A sealed computer on a vehicle has no fan and gives off its 45 W through a flat top, which may reach 70 °C. The lid of its case is the only cool surface nearby. Fill the gap between them so that the heat crosses with a drop of no more than 4 K.

- Datum: centre of the computer's top, which is 200 mm (x) × 180 mm (y).
- The lid lies 2.5 mm above it, held there by solid posts.
- Two screw heads, 7.6 mm across, stand 2.2 mm down from the lid at x = -33, y = ±37. Stay clear of them.
- The lid is lifted off for service, and the filling should stay on the computer.
- It must not press hard on the lid, and must bear vibration.
- 5 a year.

Air in a 2.5 mm gap would insulate, and a metal block would need an exact fit. A soft silicone gap filler of 3 W/mK follows both faces.

I take a 3 mm sheet, which the lid squeezes by 0.5 mm. That ensures contact without much force. The pad is 110 × 160 mm, so the drop is 45 × 0.0025 / (3 × 0.0176) = 2.1 K, about half of what is allowed.

It sits to one side, with its centre at x = 40. Its near edge is then at x = -15, about 14 mm clear of the screw heads, and its far edge is 5 mm inside the computer's. A plain rectangle there is simpler than a full-size pad with cut-outs, and it already conducts well enough.

The corners have a 3 mm radius. It is laser cut, and its own adhesive holds it to the computer when the lid comes off.

The part in build123d (millimetres):

```python
"""Computer pad. Its origin is the middle of its underside, which lies at x = 40, y = 0 on the computer's top."""

from build123d import *

computer_pad = (110, 160, 3)
ON = (Align.CENTER, Align.CENTER, Align.MIN)


def rod(d, z0, z1, points=((0, 0),), mode=Mode.ADD):
    with Locations(*[(x, y, z0) for x, y in points]):
        Cylinder(d / 2, z1 - z0, align=ON, mode=mode)


def bore(d, z0, z1, points=((0, 0),)):
    rod(d, z0, z1, points, Mode.SUBTRACT)


def slab(w, l, z0, z1, r=0, at=(0, 0), mode=Mode.ADD):
    with BuildSketch(Plane.XY.offset(z0)) as outline:
        with Locations(at):
            RectangleRounded(w, l, r) if r else Rectangle(w, l)
    extrude(outline.sketch, z1 - z0, mode=mode)


def boxed(size, r, taps=(), thread=4):
    """A block that stands on z = 0, with holes in its underside only if taps are given."""
    slab(size[0], size[1], 0, size[2], r)
    if taps:
        bore(thread, 0, 8, taps)


with BuildPart() as part:
    boxed(computer_pad, 3)

result = part.part
```
